Behind the curved suction grille of a dredging head is a wedge-shaped room. One part at each end has to close it and hold the grille to the hood.

Origin at the brush's axis, u forward, v up.

- Grille: its back is a cylinder of 175 radius.
- Hood: a 4 mm sheet, inner face at u = −175. It can be reached with a key only from behind.
- Floor of the room: top face at v = −109.
- The grille slides out sideways for cleaning. Bolt heads inside the hood reach down to v = −73.6 and must be passed.
- No opening may be left that lets through an object of 18 mm.
- If weed covers the grille, 0.3 MPa from outside presses about 5 kN on each end, toward the hood.
- 60 a year, in silt and stones.

The wall needs to be only as high as the gap is dangerous. At v = −76 the grille's back is 17.4 from the hood, already less than 18, so I end the part there. That also lets it slide out 2.4 under the bolt heads. Below, it stands on the floor at −109.

The front edge is an arc of 175 radius and the back is straight, so both neighbours are supported over the full height.

I make it 15 thick, because it must take screws end-on from behind the hood. Two M6 threads, 14 long, at v = −85 and −102 have 4.5 mm of wall on each side. At the upper one the plate is 22 deep, so the hole stays blind. Over the 33 × 15 back face, 5 kN is about 10 MPa.

It is 304 plate, cut on the laser and welded to the grille. The threads come afterwards, in a jig.

CAD program (CadQuery, mm):

```python
"""Grille cheek."""

import math
import cadquery as cq

PITCH = {3: 0.5, 5: 0.8, 6: 1, 8: 1.25, 10: 1.5, 12: 1.75, 16: 2}
TAP_DRILL = {3: 2.5, 5: 4.2, 6: 5, 8: 6.8, 10: 8.5, 12: 10.2, 16: 14}


def tapped(size, length):
    """Tapped hole along +X, to its drill's point, thread at its major diameter. length: of the thread."""
    core = TAP_DRILL[size]
    depth = length + 2 * PITCH[size]
    profile = [
        (-1, 0),
        (-1, size / 2),
        (length, size / 2),
        (length, core / 2),
        (depth, core / 2),
        (depth + 0.3 * core, 0),
    ]
    return cq.Workplane("XY").polyline(profile).close().revolve(360, (0, 0, 0), (1, 0, 0))


BRUSH_R = 168
HOOD_BACK = -175
GRILLE_R = BRUSH_R + 1
GRILLE_T = 6
CHEEK_T = 15
GRILLE_BACK_R = GRILLE_R + GRILLE_T
CHEEK_VS = (-109, -76)
GRILLE_SCREW_VS = (-102, -85)
CHEEK_US = [-math.sqrt(GRILLE_BACK_R**2 - v**2) for v in CHEEK_VS]

low, high = zip(CHEEK_US, CHEEK_VS)
mid_v = sum(CHEEK_VS) / 2
mid = (-math.sqrt(GRILLE_BACK_R**2 - mid_v**2), mid_v)

piece = (
    cq.Workplane("XY")
    .moveTo(*high)
    .lineTo(HOOD_BACK, high[1])
    .lineTo(HOOD_BACK, low[1])
    .lineTo(*low)
    .threePointArc(mid, high)
    .close()
    .extrude(CHEEK_T)
)

for v in GRILLE_SCREW_VS:
    piece = piece.cut(tapped(6, 14).translate((HOOD_BACK, v, CHEEK_T / 2)))

result = piece
```
